Two equal motors sit side by side on a robot's gear case, 140 mm apart. Each drives one of two concentric shafts between them at 1:1. Design what goes on the motor shafts. Lengths count from the motors' common seat.

- The driven gears have 38 teeth of module 2, 20° pressure angle, and are 18 mm wide. One lies from 17 to 35 mm, the other from 39 to 57 mm. Each motor's centre distance to them is 76 mm.
- Motor shafts: 24 mm, ending at 57 mm, with an 8 × 7 × 32 key from 21 to 53 mm, sunk 4 mm. A spacer ends at 17 mm.
- Peak torque: 40 N m. Speed: up to 3,200 rpm, in oil.
- The gear must stay put without a screw in the shaft's end.
- 300 a year in all.

The two driven gears lie at different depths, which at first asks for two different parts. But the depths mirror each other about the middle of the shaft's free length. A gear 40 mm long, with its 18 mm of teeth at one end, meets the near gear one way round and the far gear turned over. One part then serves both motors.

It has 38 teeth for 1:1. The 40 N m peak makes 1,050 N at the teeth, and about 76 MPa at their roots. Case-hardened 16MnCr5 has ample room there and gives hard flanks.

The hub is 44 mm across. It passes beside the other driven gear, whose tips come within 36 mm of the motor's axis, with 14 mm to spare. An M6 set screw in the middle of the hub presses on the key, which lies under it either way round. The bore is a light press fit. The gear is turned, tapped, broached, hobbed, hardened and ground.

The model, in CadQuery:

```python
"""Motor gear.

z counts from the toothed end. That end lies 17 mm from the motors' seat on one motor, with z away from the seat;
on the other the gear is turned over, and the end lies at 57 mm, with z toward the seat.
"""

from math import acos, atan, cos, hypot, pi, radians, sin, tan
import cadquery as cq

TIGHT = 0.02
REAR_MODULE = 2
REAR_TEETH = 38
REAR_WIDE = 18
SHAFT_GEAR_AT = 17
TUBE_GEAR_AT = 39
KEYS = {15: (5, 5, 3), 24: (8, 7, 4), 35: (10, 8, 5), 38: (10, 8, 5)}
SMALL_MOTOR_SHAFT = 24


def flank(module, teeth, backlash):
    """A 20 degree flank from root to tip as (radius, angle from the tooth's middle): the root as a hob leaves it, then the involute."""
    pitch, alpha, deep = module * teeth / 2, radians(20), 1.25 * module
    base, half = pitch * cos(alpha), (pi * module / 2 - backlash) / 2
    corner = half + deep * tan(alpha)
    lead = min(deep / tan(alpha), pitch * sin(alpha) * cos(alpha))
    root = [(hypot(pitch - deep, s), (corner + s + 0.02 * module) / pitch - atan(s / (pitch - deep))) for s in (0, 0.8 * lead)]
    start = max(hypot(pitch - deep, lead), base)
    radii = [start + (pitch + module - start) * f for f in (0, 0.18, 0.42, 0.7, 1)]
    return root + [(r, half / pitch + tan(alpha) - alpha - tan(acos(base / r)) + acos(base / r)) for r in radii]


def gear_outline(module, teeth, backlash):
    """The outline of a spur gear, with a tooth on its x axis."""
    points = flank(module, teeth, backlash)
    outline = cq.Workplane("XY")
    for k in range(teeth):
        middle = 2 * pi * k / teeth
        up = [(r * cos(middle - a), r * sin(middle - a)) for r, a in points]
        down = [(r * cos(middle + a), r * sin(middle + a)) for r, a in points]
        outline = outline.lineTo(*up[0]) if k else outline.moveTo(*up[0])
        for i in (0, 2, 4):
            outline = outline.threePointArc(up[i + 1], up[i + 2])
        outline = outline.lineTo(*down[-1])
        for i in (4, 2, 0):
            outline = outline.threePointArc(down[i + 1], down[i])
    return outline.close()


BACKLASH = 0.15
MOTOR_GEAR = (REAR_MODULE, REAR_TEETH, REAR_WIDE, 44, TUBE_GEAR_AT + REAR_WIDE - SHAFT_GEAR_AT, SMALL_MOTOR_SHAFT, (6, 8, 29))

module, teeth, wide, hub, long, bore, screw = MOTOR_GEAR

wheel = (
    cq.Workplane("XY")
    .circle(hub / 2)
    .circle((bore - TIGHT) / 2)
    .extrude(long)
    .faces(">Z").edges().chamfer(0.5)
    .faces("<Z").edges(cq.selectors.RadiusNthSelector(0)).chamfer(0.5)
)

toothed_ring = (
    gear_outline(module, teeth, BACKLASH)
    .moveTo(0, 0)
    .circle(hub / 2)
    .extrude(wide)
)

# The slot of a DIN 6885 key in a hub.
key_wide, key_high, key_deep = KEYS[bore]
hub_keyway = cq.Workplane("XY").box(
    bore / 2 + key_high - key_deep + 0.3, key_wide, long, centered=(False, True, False)
)

# The tapped hole from the hub's outside to its keyway.
set_screw_hole = (
    cq.Workplane("YZ", origin=(hub / 2, 0, screw[2]))
    .circle(screw[0] / 2)
    .extrude(-((hub - bore) / 2 + 3))
)

result = wheel.union(toothed_ring).cut(hub_keyway).cut(set_screw_hole)
```
